Students cast an agarose gel, 150 × 150 × 5 mm, in this part and then lower it into a tank of salt buffer, where blue light from below shows the DNA. Heights are from the part's underside, lengths from its centre.

- Rubber dams close both ends for casting. Each pushes on 5 mm, with up to 30 N, and grips up to height 28; their groove will be made to suit.
- Comb: 2.5 mm thick, ears 154.8 mm across. Its teeth end 19 mm below the ears and must stop 1 mm above the gel's underside. Allow several rows of wells, none beyond 58 mm, where the lid hides a corner.
- Tank: 156.9 mm wide at the bed, with end stops at ±80.7 mm. Fingers reach in through side cut-outs down to height 29. The lid's pane is at 38.5.

Agarose is poured at about 60 °C. Cleaning is with detergent and dilute bleach. We need 1,500 yearly.

Light must pass through the floor, so the tray is clear acrylic, which also stays stiff at 60 °C and stands dilute bleach. It is injection moulded, with the gate at the foot of a wall, out of the light.

The tray is an open-ended channel, 150 mm wide at the floor. Its length of 160 mm is the gel plus 5 mm for each dam, and leaves 0.7 mm to each end stop. It is 155.4 mm wide outside, with 0.7 mm of play a side in the tank.

The walls stand 38 mm high: 9 mm above the cut-outs, for fingers to pinch, and 0.5 mm under the pane. They thin from 2.7 to 2.0 mm, as both faces have 0.5° of draft.

Six pairs of notches, 22 mm apart, put the outermost wells at 55 mm, in full view. Each notch bottoms at 3 + 1 + 19 = 23 mm, which sets the teeth 1 mm above the floor. Its mouth flares to 4.5 mm to guide the comb in.

The part in CadQuery (millimetres):

```python
"""Gel tray."""

from math import radians, tan
import cadquery as cq

RIB_DRAFT = 0.5


def lean(height, angle):
    return height * tan(radians(angle))


LEAD_IN = 20
GEL_W = 150
GEL_L = 150
TRAY_WALL = 2.7
TRAY_FLOOR = 3
TRAY_H = 38
COMB_PITCH = 22
COMB_SEAT = 23
COMB_T = 2.5
DAM_DEPTH = 5


def block(length, width, wide_z, narrow_z, draft=RIB_DRAFT):
    """A drafted block, length along x, that has its full size at wide_z."""
    height = narrow_z - wide_z
    plane = cq.Plane(origin=(0, 0, wide_z), xDir=(1, 0, 0), normal=(0, 0, 1 if height > 0 else -1))
    return cq.Workplane(plane).rect(length, width).extrude(abs(height), taper=draft)


def comb_places(gel_length):
    count = round(gel_length / COMB_PITCH - 0.4)
    return [(i - (count - 1) / 2) * COMB_PITCH for i in range(count)]


gel_length = GEL_L

tray = block(GEL_W + 2 * TRAY_WALL, gel_length + 2 * DAM_DEPTH, 0, TRAY_H).cut(
    block(GEL_W + 2 * lean(TRAY_H, RIB_DRAFT), 2 * gel_length, TRAY_H, TRAY_FLOOR)
)

comb_slot = block(2 * GEL_W, COMB_T + 0.4, TRAY_H, COMB_SEAT)
comb_lead_in = block(2 * GEL_W, COMB_T + 2, TRAY_H, TRAY_H - 2.5, draft=LEAD_IN)
for y in comb_places(gel_length):
    tray = tray.cut(comb_slot.translate((0, y, 0))).cut(comb_lead_in.translate((0, y, 0)))

result = tray
```
